Holding a 24 V controller to a tool frame in a wiped cleanroom, this part takes four M4 screws on 305×38 mm centres and a 250×60 mm board on nine 8 mm bosses. With x from mid-length, y from the frame and z from the back, its front passes jacks 16.2×13.5, 13.2×12.5 and 70.2×12.5 (x −118, −88.7, −32.5; undersides y 12.6; faces z 72), a DE-9 socket at (−118, 47.5) with posts 25 apart, a 15.9 power barrel at (80, 35) with screws 21.4 square, 5 mm lamps at x 101.5, y 18, 27 and 36, a 12.7×19.1 breaker at (124, 50) and an M4 earth nut at (10.7, 18.5). Its back takes M3 transformer screws at (−31.5, 41), (38.5, 41), lid screws at (0, 61), (±110, 61), (±135.5, 17.5) and an M4 stud at (121, 20); plugs pull 100 N, and 600 are needed yearly.

One folded channel can hold the frame, board and connectors in register, so I laser-cut 2.5 mm 5052-H32, bend it twice and powder-coat it. Frame tabs, base, front and back are then one earthed piece.

The body is 289 mm long, which keeps the mounting holes 8 mm outside it; tabs 49 mm wide reach 315 mm. The front's outer face is at z = 73, so the jacks sit 1 mm back.

Jack windows have 0.6 mm of play a side, because bends, welds and coat all shift them. They start at y = 12, clear of the bend, which ends at y = 5. A 100 N pull on the DE-9 bends the two webs beside the window below it: 100 × 35.5 / (31.2 × 2.5² / 6) = 109 MPa on average and 135 in the narrower one, against a yield of 160.

Screws in the back and around the power barrel are countersunk 1.7 mm deep, leaving 0.8 mm of straight hole. The free upper corners are rounded to 4 mm.

The model, in FreeCAD:

```python
"""Chassis."""

import math

import FreeCAD as App
import Part
from FreeCAD import Vector

LENGTH, HEIGHT, WIDTH = 289, 70, 73
SHEET = 2.5
CORNER_R = 4
OVERALL, TAB_W, TAB_R = 315, 49, 3
MOUNT_PITCH, MOUNT_HOLE = (305, 38), 4.5  # for M4
M3_CLEAR, M3_SINK = 3.4, 6.8
COAT = 0.1  # room for the powder
SEAM = 0.5  # takes the scatter of the bends and the coats
COVER_END, COVER_TOP = LENGTH / 2 - SEAM, HEIGHT - SEAM
FLANGE_HOLE = 8.5
COVER_SCREW_PITCH, END_SCREW_DROP = 110, 52
COVER_HOLES = [(i * COVER_SCREW_PITCH, -FLANGE_HOLE) for i in (-1, 0, 1)]
COVER_HOLES += [(side * (COVER_END - FLANGE_HOLE), -END_SCREW_DROP) for side in (-1, 1)]
COVER_SCREWS = [(x, COVER_TOP + y) for x, y in COVER_HOLES]
BOARD_T = 1.6
BOSS_H = 8
BOARD_TOP = SHEET + BOSS_H + BOARD_T
JACK_FOOT = 0.5
JACK_PLAY = 0.6
JACK_Y = BOARD_TOP + JACK_FOOT
NETWORK_X, REMOTE_X, BARS_X = -118, -88.7, -32.5
NETWORK, REMOTE, BARS = (16.2, 13.5, 34), (13.2, 12.5, 20), (70.2, 12.5, 20)  # wide, high, deep
SERIAL = (NETWORK_X, 47.5)
DE9_WINDOW = (19.6, 11.2, 3.3)
POST_PITCH = 25
POST_HOLE = 3.6
POSTS = [(SERIAL[0] + side * POST_PITCH / 2, SERIAL[1]) for side in (-1, 1)]
INLET = (80, 35)
INLET_HOLE = 17.2
INLET_PITCH = 21.4
INLET_INSERTS = [(i * INLET_PITCH / 2, j * INLET_PITCH / 2) for i in (-1, 1) for j in (-1, 1)]
INLET_SCREWS = [(INLET[0] + x, INLET[1] + y) for x, y in INLET_INSERTS]
LED_X, LED_Y, LED_PITCH = 101.5, 18, 9
LED_D = 5
LED_YS = [LED_Y + level * LED_PITCH for level in range(3)]
BREAKER = (124, 50)
BREAKER_WINDOW = (13, 19.4)
TRANSFORMER = (3.5, 41)
FOOT_PITCH = 70
TRANSFORMER_SCREWS = [(TRANSFORMER[0] + side * FOOT_PITCH / 2, TRANSFORMER[1]) for side in (-1, 1)]
EARTH_SCREW = (10.7, 18.5)
EARTH_STUD = (121, 20)
STUD_D = 4
CLINCH = {3: (4.2, 6.3, 1.5), 4: (5.4, 7.9, 2)}  # by thread: shank, body, height


def d_outline(width, height, radius):
    """Outline of a D-sub, wide side up, flanks at 10 degrees."""
    x, y = width / 2 - radius, height / 2 - radius
    low_x = x - 2 * y * math.tan(math.radians(10))
    # centre of each corner, with the angles where its arc starts and ends
    corners = [(x, y, -10, 90), (-x, y, 90, 190), (-low_x, -y, 190, 270), (low_x, -y, 270, 350)]
    arcs = []
    for cx, cy, start, end in corners:
        angles = [math.radians(a) for a in (start, (start + end) / 2, end)]
        arcs.append([Vector(cx + radius * math.cos(a), cy + radius * math.sin(a), 0) for a in angles])
    edges = []
    for i, points in enumerate(arcs):
        edges.append(Part.Arc(*points).toShape())
        edges.append(Part.LineSegment(points[2], arcs[(i + 1) % 4][0]).toShape())
    return Part.Face(Part.Wire(edges))


def window(x, y, width, height):
    return Part.makeBox(width, height, SHEET, Vector(x - width / 2, y - height / 2, WIDTH - SHEET))


def hole(x, y, radius, z=WIDTH - SHEET):
    return Part.makeCylinder(radius, SHEET, Vector(x, y, z))


def countersink(x, y, z, direction):
    """M3 clearance hole through the sheet, sunk at 90 degrees from z."""
    at = Vector(x, y, z)
    shank = Part.makeCylinder(M3_CLEAR / 2, SHEET, at, direction)
    sink = Part.makeCone(M3_SINK / 2, M3_CLEAR / 2, (M3_SINK - M3_CLEAR) / 2, at, direction)
    return shank.fuse(sink)


def panel_windows():
    windows = []
    for x, (width, height, _) in ((NETWORK_X, NETWORK), (REMOTE_X, REMOTE), (BARS_X, BARS)):
        windows.append(window(x, JACK_Y + height / 2, width + 2 * JACK_PLAY, height + 2 * JACK_PLAY))
    serial = d_outline(*DE9_WINDOW).translated(Vector(*SERIAL, WIDTH - SHEET))
    windows.append(serial.extrude(Vector(0, 0, SHEET)))
    windows.append(hole(*INLET, INLET_HOLE / 2))
    windows += [hole(LED_X, y, LED_D / 2 + JACK_PLAY) for y in LED_YS]
    windows.append(window(*BREAKER, *(size + 2 * COAT for size in BREAKER_WINDOW)))
    return windows


def mounting_tabs():
    tabs = Part.makeBox(OVERALL, SHEET, TAB_W, Vector(-OVERALL / 2, 0, (WIDTH - TAB_W) / 2))
    tabs = tabs.makeFillet(TAB_R, [e for e in tabs.Edges if e.BoundBox.YLength > SHEET / 2])
    holes = [
        Part.makeCylinder(
            MOUNT_HOLE / 2,
            SHEET,
            Vector(i * MOUNT_PITCH[0] / 2, 0, WIDTH / 2 + j * MOUNT_PITCH[1] / 2),
            Vector(0, 1, 0),
        )
        for i in (-1, 1)
        for j in (-1, 1)
    ]
    return tabs.cut(holes)


def bottom_edges(box):
    """Long edges of a box along X, on its low Y side."""
    middle = box.BoundBox.Center.y
    return [e for e in box.Edges if e.BoundBox.XLength > LENGTH / 2 and e.CenterOfMass.y < middle]


chassis = Part.makeBox(LENGTH, HEIGHT, WIDTH, Vector(-LENGTH / 2, 0, 0))
chassis = chassis.makeFillet(2 * SHEET, bottom_edges(chassis))
top_corners = [e for e in chassis.Edges if e.BoundBox.ZLength > WIDTH / 2 and e.CenterOfMass.y > HEIGHT - 1]
chassis = chassis.makeFillet(CORNER_R, top_corners)

inside = Part.makeBox(LENGTH, HEIGHT, WIDTH - 2 * SHEET, Vector(-LENGTH / 2, SHEET, SHEET))
inside = inside.makeFillet(SHEET, bottom_edges(inside))
chassis = chassis.cut(inside)

chassis = chassis.fuse(mounting_tabs()).removeSplitter()

cuts = panel_windows()
cuts += [hole(x, y, POST_HOLE / 2) for x, y in POSTS]
cuts.append(hole(*EARTH_SCREW, CLINCH[4][0] / 2))
cuts += [countersink(x, y, WIDTH, Vector(0, 0, -1)) for x, y in INLET_SCREWS]
cuts += [countersink(x, y, 0, Vector(0, 0, 1)) for x, y in TRANSFORMER_SCREWS + COVER_SCREWS]
cuts.append(hole(*EARTH_STUD, STUD_D / 2, 0))

result = chassis.cut(cuts)
Part.show(result)
```
